This housing carries the swivel of a hand-guided arm on top of a lift. Heights are from the steel plate that it stands on, where four M8 screws come up on a circle of 112 mm. A disc lies on its top at 141 mm, held by four M5 screws on a circle of 84 mm. A hollow spindle turns in it on two taper roller bearings, 40 × 68 × 19 mm, with outer rings 14.5 mm wide. The upper inner ring bears on the spindle's shoulder at 142 mm; a nut of Ø58 closes the set at the spindle's lower end, 57 mm up. Cables leave the spindle's 25 mm bore there and must get out sideways about 28 mm up. The arm weighs 31 kg and tips with up to 170 N m. Build 100 a year.

Tipping governs, not weight. The outer rings seat on two shoulders 35 mm apart, at 88 and 123 mm, with their thick ends facing each other, so that the lines of force spread outward. Even over 35 mm alone, 170 N m gives 4.9 kN, which is 5 N/mm² on a seat. Aluminium stands that easily.

It is turned from a slug. Each seat is bored from its own end, 0.03 mm under the ring's size for a press fit. Between them a Ø60 bore leaves 4 mm shoulders. Below, the bore opens to 70 mm, so the nut and its spanner can enter from the foot.

The body is Ø100, which leaves 5.5 mm of metal on each side of the M5 threads. The foot is Ø130 and 14 mm thick for the M8 threads. Two Ø25 windows, opposite each other, let the cables out.

The model, in OpenSCAD:

```openscad
// Swivel housing. z is the height over the floor: the foot stands on its plate at z = 827, from which the brief's heights count.

$fn = 192;
eps = 0.01;

PITCH = 0.8;  // M5
CORE = 4.2;
PRESS = 0.03;  // interference of a bearing's seat
BREAK = 0.5;  // chamfers on the outer edges of foot and top
RAM_TOP = 815;
LIFT_PLATE_T = 12;
LIFT_PLATE_CIRCLE = 112;
HOUSING_FOOT_D = 130;
TAPER = [40, 68, 19, 14.5];  // 32008: bore, outside, width, outer ring's width
HOUSING_D = 100;
HOUSING_Z = RAM_TOP + LIFT_PLATE_T;
HOUSING_TOP = 968;
HOUSING_CIRCLE = 84;
SEAT_LOW = 915;
SEAT_HIGH = 950;
WINDOW_D = 25;
WINDOW_Z = 855;

module circle_of(d, count = 4, start = 45) {
    for (k = [0 : count - 1])
        rotate([0, 0, start + 360 * k / count])
            translate([d / 2, 0, 0])
                children();
}

// Places children on a cylinder of diameter d, their z pointing out of the work.
module around(d, z, angles) {
    for (a = angles)
        rotate([0, 0, a])
            translate([d / 2, 0, z])
                rotate([0, 90, 0])
                    children();
}

// Flat-bottomed or through hole, down from z = 0.
module hole(d, depth, above = eps, below = 0) {
    translate([0, 0, -depth - below])
        cylinder(d = d, h = depth + above + below);
}

// Blind thread, drilled two pitches deeper, that ends in the drill's point.
module tapped(m, depth) {
    drill = depth + 2 * PITCH;
    rotate_extrude()
        polygon([
            [0, eps],
            [0, -drill - 0.3 * CORE],
            [CORE / 2, -drill],
            [CORE / 2, -depth],
            [m / 2, -depth],
            [m / 2, eps]
        ]);
}

// Revolves [diameter, z] points about z.
module turned(profile) {
    rotate_extrude()
        polygon([for (p = profile) [p[0] / 2, p[1]]]);
}

HOUSING_OUTLINE = [
    [HOUSING_FOOT_D - 2 * BREAK, HOUSING_Z],
    [HOUSING_FOOT_D, HOUSING_Z + BREAK],
    [HOUSING_FOOT_D, HOUSING_Z + 14],
    [HOUSING_D, HOUSING_Z + 14],
    [HOUSING_D, HOUSING_TOP - BREAK],
    [HOUSING_D - 2 * BREAK, HOUSING_TOP]
];
CUP_SEAT = TAPER[1] - PRESS;
HOUSING_HIGH_BORE = [
    [TAPER[1] + 2, HOUSING_TOP],
    [CUP_SEAT, HOUSING_TOP - 1],
    [CUP_SEAT, SEAT_HIGH],
    [60, SEAT_HIGH],
    [60, SEAT_LOW]
];
HOUSING_LOW_BORE = [
    [CUP_SEAT, SEAT_LOW],
    [CUP_SEAT, SEAT_LOW - TAPER[2]],
    [TAPER[1] + 2, SEAT_LOW - TAPER[2] - 1],
    [TAPER[1] + 2, HOUSING_Z]
];

module housing() {
    difference() {
        turned(concat(HOUSING_OUTLINE, HOUSING_HIGH_BORE, HOUSING_LOW_BORE));

        around(HOUSING_D, WINDOW_Z, [0, 180])
            hole(WINDOW_D, 25, above = 1);

        translate([0, 0, HOUSING_TOP])
            circle_of(HOUSING_CIRCLE)
                tapped(5, 12);

        translate([0, 0, HOUSING_Z])
            circle_of(LIFT_PLATE_CIRCLE)
                rotate([180, 0, 0])
                    hole(8, 14, below = eps);
    }
}

housing();
```
